A vacuum filter's funnel needs an upper vessel for 500 ml of sample, with at least 15 mm left below the rim. It is welded to a flange whose neck is 53 mm outside and 51 mm inside; heights count from that joint. A clamp fork slides in below the joint, and more than 28 mm from the axis its tips reach 1 mm above it; that space must stay free. A flat lid rests on the rim, with a skirt 118 mm inside and 8 mm deep. The total height may not exceed 130 mm. Samples are water or ethanol, poured in by hand, and the vessel is wiped out after each one and sterilised at 180 °C. Production is 2,400 a year.

A straight tube of 51 mm bore would need 245 mm for 500 ml, far over the height allowed. The wall therefore sweeps out from the neck in one arc and reaches 110 mm across at a height of 81 mm. Up to there it holds about 530 ml, so 500 ml stands some 23 mm below the rim at 101 mm.

It is spun from 1 mm 316L sheet. The sheet's thickness equals that of the flange's neck, for an even butt weld. Spinning needs one former and suits this shape, which opens all the way up and has no undercut.

Above 90 mm the wall steps out to a rim of 115 mm. The step stiffens the thin edge, and its 3 mm radii can be wiped clean. The lid's skirt passes over the rim with 1.5 mm all round, so it drops on without aiming.

The arc starts upward and outward from the neck. At 28 mm from the axis the wall is already nearly 2 mm above the joint, so the fork's space stays free.

The part in OpenSCAD (millimetres):

```openscad
// Funnel bowl.

$fn = 180;

NECK_D = 53;
SHEET = 1;
BOWL_D = 110;
BOWL_CURVE = 81;
SHOULDER_Z = 90;
SHOULDER_L = 3.5;
RIM_D = 115;
BOWL_H = 101;
SHOULDER_R = 3;

// Points on an arc around c, from angle a to angle b in n steps.
function arc(c, r, a, b, n) =
    [for (i = [0 : n]) let (t = a + (b - a) * i / n) c + r * [cos(t), sin(t)]];

// The bowl's wall from neck to rim: outside at inset 0, inside at SHEET.
function bowl_line(inset) =
    let (
        neck = NECK_D / 2 - inset,
        r = BOWL_D / 2 - inset,
        rim = RIM_D / 2 - inset,
        lift = inset * tan(18),
        // the curve leaves the straight wall at BOWL_CURVE and ends at the neck
        curve_r = (pow(r - neck, 2) + pow(BOWL_CURVE, 2)) / (2 * (r - neck)),
        slope = atan2(rim - r, SHOULDER_L),
        trim = SHOULDER_R * tan(slope / 2)
    )
    concat(
        arc([r - curve_r, BOWL_CURVE], curve_r, -asin(BOWL_CURVE / curve_r), 0, 48),
        arc([r + SHOULDER_R, SHOULDER_Z + lift - trim], SHOULDER_R, 180, 180 - slope, 12),
        arc([rim - SHOULDER_R, SHOULDER_Z + SHOULDER_L + lift + trim], SHOULDER_R, -slope, 0, 12),
        [[rim, BOWL_H]]
    );

module bowl() {
    outside = bowl_line(0);
    inside = bowl_line(SHEET);
    rotate_extrude()
        polygon(concat(outside, [for (i = [len(inside) - 1 : -1 : 0]) inside[i]]));
}

bowl();
```
